- What it does: ties the tops of two upright guide shafts and holds down the springs of a robot's sliding drive wheel. It must hold them before the frame's top plate is fitted.
- Datum: midway between the shafts, on their top faces.
- Shafts: 16 mm diameter at ±42 mm, each with an M6 thread in its end.
- Springs pressing up from below: a coil of 25.5 mm outside diameter round each shaft, up to 80 N; a 25 mm foam spring at the centre, up to 410 N, with an 8 mm long M6 stud.
- Above: a flat 4 mm top plate lies directly on this piece, and is held to it by M6x12 screws at ±22 mm.
- Indoor use, some damp.
- Yearly need: 3,000.

The foam spring pushes up in the middle of an 84 mm span: 410 x 84 / 4 = 8.6 N m. A steel bar 26 x 10 mm, less its 6 mm centre hole, then sees about 26 MPa.

Stress alone would allow less thickness. The 10 mm comes from the threads: the foam spring's stud and the top plate's screws both enter 8 mm deep, and nothing may project.

The 26 mm width just covers the coil springs, and so does the 112 mm length. The screws into the shafts are countersunk, because the top plate lies flat on this face. Their 6.6 mm holes clear the M6 screws.

It is laser-cut from S235, drilled, tapped and countersunk, then tumbled and zinc-plated. With all its features in one flat plate, it needs no bending.

CAD program (FreeCAD, mm):

```python
"""Spring bridge. Screwed on the two shafts, it holds the springs before the frame's top plate goes on."""

import math
import FreeCAD as App
import Part
from FreeCAD import Vector


def tan(degrees):
    return math.tan(math.radians(degrees))


CLEAR = {3: 3.4, 4: 4.5, 5: 5.5, 6: 6.6}  # clearance holes, ISO 273 medium
GUIDE_Y = 42
BRIDGE, BRIDGE_SCREW_Y = (26, 112, 10), 22  # joins the shafts' tops and takes the springs


def peg(start, way, length, d, draft=0.0):
    """A round boss or pin of diameter d at its start; a positive draft widens it."""
    if draft:
        return Part.makeCone(d / 2, d / 2 + length * tan(draft), length, start, way)
    return Part.makeCylinder(d / 2, length, start, way)


def countersink(mouth, way, d, t=0.0):
    """The seat of an ISO 10642 head in a face whose normal is way, grown by t."""
    head, height, _ = HEADS["ISO10642"][d]
    return peg(mouth - way * (height + t), way, height + t + 1, head - 2 * height + t, 45)


def pair(x):
    return (-x, x)


def holes(points, d):
    """Round holes through the bridge."""
    return [peg(Vector(x, y, -1), Vector(0, 0, 1), BRIDGE[2] + 2, d) for x, y in points]


HEADS = {"ISO7380": {3: (5.7, 1.65, 2), 4: (7.6, 2.2, 2.5), 5: (9.5, 2.75, 3), 6: (10.5, 3.3, 4)}, "ISO4762": {5: (8.5, 5, 4), 6: (10, 6, 5)}, "ISO10642": {6: (13.44, 3.72, 4)},
         "TAPPING": {2.2: (4.2, 1.8, 1.2), 2.9: (5.5, 2.4, 1.6), 3.5: (6.6, 2.9, 2), 4.2: (8, 3.5, 2.4)}}  # diameter, height, key

part = Part.makeBox(*BRIDGE, Vector(-BRIDGE[0] / 2, -BRIDGE[1] / 2, 0))
part = part.makeFillet(4, [e for e in part.Edges if abs(e.Length - BRIDGE[2]) < 1e-6])
part = part.cut(holes([(0, y) for y in pair(GUIDE_Y)], CLEAR[6]))
part = part.cut(holes([(0, y) for y in (0, *pair(BRIDGE_SCREW_Y))], 6))
part = part.cut([countersink(Vector(0, y, BRIDGE[2]), Vector(0, 0, 1), 6) for y in pair(GUIDE_Y)])

result = part
Part.show(result)
```
